Seven cables run along the inside of a treadmill's side tube, past the force sensors under the board. They need holding at intervals.

- Fixing: one M4 thread in the tube's upright face. All heights are from it.
- Cables: seven, 4 to 6 mm thick, averaging under 5.5 mm. They carry plugs already, so they can't be threaded through a closed hole.
- The sensors stand 12 mm off the face, and the cables must pass between, with their middle 6 mm from the face.
- The sensors' seats reach right to the face. Their tops are almost 10 mm up, and the cables must pass over them.
- The board's underside is almost 57 mm up.
- The deck shakes under a runner, and no cable may jump out. Single cables must still come out by hand for service.
- 480 a year, with no money for a mould.

With only 12 mm between tube and sensors, the cables have to lie in a single upright stack. The hook is therefore a slot 6.4 mm wide, open at the top, with a back and a finger 2.8 mm thick: 12 mm in all. Its floor is 10.25 mm up, just above the sensors' seats. Seven cables at 5.5 mm make 38.5 mm, which just fits under the lip.

The lip narrows the mouth to 3 mm. A 6 mm cable pushes the finger out by 3 mm; over its 40 mm length that strains the root by about 0.8%, which PA12 bears repeatedly. With the board off, a cable snaps in from above with its plug on, and comes out the same way while a thumb draws the finger back, which takes about 7 N. No cable can pass another in the slot, so those above a low one must come out first.

The thinnest cables set the mouth. At 3.8 mm the lip would overlap a 4 mm cable by only 0.2 mm, which the scatter of printing, about 0.3 mm, can use up. At 3 mm it overlaps it by 1 mm, of which the scatter leaves 0.7 mm, so a 4 mm cable is held even where it lies on top or alone.

The hook ends 52 mm up, nearly 5 mm under the board. Its back reaches below the slot for one M4 screw, whose head clears the finger. A width of 16 mm supports the cables without a sharp edge load. Powder printing makes the undercut lip without a tool.

The part in CadQuery (millimetres):

```python
"""Lead hook. A slot that is open at the top, so that the leads are laid in with their plugs on. z looks away from the side tube, y up from the screw"""

import cadquery as cq

CLEAR = {3: 3.4, 4: 4.5, 5: 5.5, 6: 6.6, 8: 9, 10: 11, 12: 13.5}  # ISO 273 medium
DECK_IN = 350
LEAD_HOOKS, HOOK_W, HOOK_SLOT, HOOK_TOP = [(y, 94) for y in (375, 825, 1200, 1385)], 16, 6.4, 146  # they carry the leads along the side tubes' inner faces
LANE_X = 344
LANE_Z = 123.5
STACK_PITCH = 5.5

z, middle = LEAD_HOOKS[0][1], DECK_IN - LANE_X
floor, top, back, finger = LANE_Z - 3.5 * STACK_PITCH - z, HOOK_TOP - z, middle - HOOK_SLOT / 2, middle + HOOK_SLOT / 2

part = (
    cq.Workplane("YZ")
    .polyline([(-6, 0), (top, 0), (top, back), (floor, back), (floor, finger), (top - 3, finger), (top - 2, finger - 3.4), (top, finger), (top, 2 * middle), (floor - 3, 2 * middle), (floor - 3, back), (-6, back)])  # the lip leaves a mouth of 3, which keeps in leads of 4
    .close()
    .extrude(HOOK_W / 2, both=True)
)
part = (
    part.edges("|X")
    .edges(cq.selectors.BoxSelector((-1, floor - 0.1, back - 0.1), (1, floor + 0.1, finger + 0.1)))
    .fillet(1)
)
part = part.edges("|X").edges(cq.selectors.NearestToPointSelector((0, floor - 3, 2 * middle))).fillet(3)
part = part.cut(cq.Workplane("XY").circle(CLEAR[4] / 2).extrude(back))

result = part
```
